Two circuit boards and a radio sit on a flat metal deck at the front of a spraying drone. They need a sealed roof of their own, because the outer cover lets water in.

Plan positions in mm from the aircraft's centre, x forward; heights from the deck.
- Boards: 62 x 100, centred (214,±65), 8 up. Radio: 40 x 60 x 12, at (279,28).
- M4 nuts in the deck at (200,±126.5) and (283,±106.5).
- A 3 mm foam gasket on the deck, to be pressed to 2 mm.
- The outer cover passes 48 above the deck at the sides. Two of its screw wells, 12.4 across, come down to the deck at (216,±129).
- Antennas, 32 across, stand at (255,±145); their thin cables enter at (255,±120). Lamp wires enter at (297,±80). Sealant closes these entries.
- The barometer must read outside air: allow for a 29 mm stick-on membrane with a 20 mm opening.
- Both boards are fed at 51.8 V.
- 20,000 a year.

With 51.8 V underneath, the plastic should put itself out, so I mould the hood in PC-ABS V0. It is a plain tub upside down, 1.8 mm thick with 1.5° of draft, parted at its lip, and needs no slides.

It stands 44 mm tall above the squeezed gasket. Its top is then 46 mm above the deck, 2 mm under the outer cover. The plan just clears the boards, and the front corners are cut back.

A lip 2.5 mm wide spreads the pressure on the foam, and stays 0.8 mm clear of the outer cover's screw wells. Four ears take the screws. Under each a 2 mm boss stands on the deck, so the screws press the gasket to 2 mm there and no further. Tighten them to 0.5 N m, about 0.6 kN each: an M4's usual 2 N m would put 2.5 kN on the boss's 33 mm², or 77 MPa, and crush the plastic. Between the two rear screws, 253 mm apart, hood and deck can bow and press the foam less, so it must be a soft one, and its squeeze there is still to be measured.

Four small notches in the lower edge let the antenna and lamp leads through, so they can be laid in place before the hood goes on. The vent's 20 mm hole is in the flat top at x = 205, with enough level surface round it for the membrane to stick.

The model, in build123d:

```python
"""Avionics hood. Seals the boards under the front cover; the leads of lamps and antennas pass its notches in sealant.
Here x runs aft, so places toward the nose are negative, and z starts at the ground: the deck is at 603.5."""

from math import atan2, copysign, cos, radians, tan
from build123d import *

FRAME_TOP = 600
LID_T = 1.5
LID_PAD = 2
LID_Z = FRAME_TOP + LID_PAD
DECK = LID_Z + LID_T
HOOD_PLAN, HOOD_H, HOOD_WALL, HOOD_LIP = [(-179, 119.5, 6), (-262, 119.5, 10), (-306, 70, 10)], 44, 1.8, 2.5
HOOD_EARS, LAMP_NOTCH = [(-200, 126.5), (-283, 106.5)], (-297, 80)
HOOD_VENT = (-205, 0)
HOOD_VENT_HOLE = 20
RTK = (-255, 145)
Z = Vector(0, 0, 1)


def rounded(corners, inset=0):
    """The corners (x, y, radius) of a polygon, anticlockwise and moved in by inset: each a point, or an arc's start, middle and end."""
    if sum(a[0] * b[1] - a[1] * b[0] for a, b in zip(corners, [*corners[1:], corners[0]])) < 0:
        corners = corners[::-1]
    points, out = [Vector(c[0], c[1]) for c in corners], []
    for k, corner in enumerate(corners):
        u, v = (points[k] - points[k - 1]).normalized(), (points[(k + 1) % len(points)] - points[k]).normalized()
        turn = atan2(u.cross(v).Z, u.dot(v))
        inward = Z.cross(u + v).normalized()
        p = points[k] + inward * (inset / cos(turn / 2))
        if len(corner) < 3 or not corner[2]:
            out.append([p])
            continue
        r = max(corner[2] - inset * copysign(1, turn), 0.5)
        run = r * abs(tan(turn / 2))
        out.append([p - u * run, p + inward * copysign(r / cos(turn / 2) - r, turn), p + v * run])
    return out


def outline(corners, inset=0):
    """A sketch: the polygon with rounded corners."""
    parts, edges = rounded(corners, inset), []
    for here, ahead in zip(parts, [*parts[1:], parts[0]]):
        if len(here) == 3:
            edges.append(Edge.make_three_point_arc(*here))
        if (ahead[0] - here[-1]).length > 1e-6:
            edges.append(Edge.make_line(here[-1], ahead[0]))
    return Face(Wire(edges))


def profile(corners, inset=0):
    """An upright sketch, in the XZ plane, of corners (x, z, radius)."""
    return Plane.XZ * outline(corners, inset)


def both_sides(half):
    """Points of the right side, followed by their mirror images."""
    return [*half, *((p[0], -p[1], *p[2:]) for p in half[::-1])]


def tapered(corners, z0, z1, angle=1.5, inset=0):
    """The outline at z0, drawn to z1 with draft."""
    solid = Solid.extrude_taper(outline(corners, inset), Z * abs(z1 - z0), angle)
    return Pos(0, 0, z0) * (solid if z1 > z0 else solid.mirror(Plane.XY))


def rod(d, at, way, length, angle=0):
    """A round boss or hole, d across at its start; angle is its draft."""
    plane = Plane(Vector(at), z_dir=Vector(way))
    return Solid.make_cone(d / 2, d / 2 - length * tan(radians(angle)), length, plane) if angle else Solid.make_cylinder(d / 2, length, plane)


def cut(*tools):
    add(list(tools), mode=Mode.SUBTRACT)


def lug(x, z, r, root, spread):
    """A round-headed lug about (x, z) that widens down to root."""
    lean = tan(radians(spread))
    half = r / cos(radians(spread))
    return [(x - half - (z - root) * lean, root), (x + half + (z - root) * lean, root),
            (x + half - r * lean, z + r, r - 0.2), (x - half + r * lean, z + r, r - 0.2)]


HOOD, HOOD_Z, HOOD_EAR_T = both_sides(HOOD_PLAN), DECK + LID_PAD, 2.5


def hood_skin(inset=0):
    with BuildPart() as part:
        add(tapered(HOOD, HOOD_Z, HOOD_Z + HOOD_H - inset, 1.5, inset))
        fillet(part.edges().group_by(Axis.Z)[-1], 4.5 - inset)
    return part.part


with BuildPart() as part:
    add([hood_skin(), tapered(HOOD, HOOD_Z, HOOD_Z + HOOD_WALL, 2, -HOOD_LIP)])
    for x, y in both_sides(HOOD_EARS):
        add([rod(15, (x, y, HOOD_Z), Z, HOOD_EAR_T, 2), rod(8, (x, y, HOOD_Z), -Z, LID_PAD, 2)])
        cut(rod(4.5, (x, y, DECK), Z, 6, 1))
    cut(hood_skin(HOOD_WALL), rod(HOOD_VENT_HOLE, (*HOOD_VENT, HOOD_Z + HOOD_H), -Z, HOOD_WALL, -1.5))
    for side in (-1, 1):
        extrude(Pos(0, side * HOOD_PLAN[0][1]) * profile(lug(RTK[0], HOOD_Z + 1.6, 1.2, DECK, 3)), 5, both=True, mode=Mode.SUBTRACT)
        extrude(Plane.YZ.offset(LAMP_NOTCH[0]) * outline(lug(side * LAMP_NOTCH[1], HOOD_Z + 2.5, 2, DECK, 3)), 8, both=True, mode=Mode.SUBTRACT)

result = part.part
```
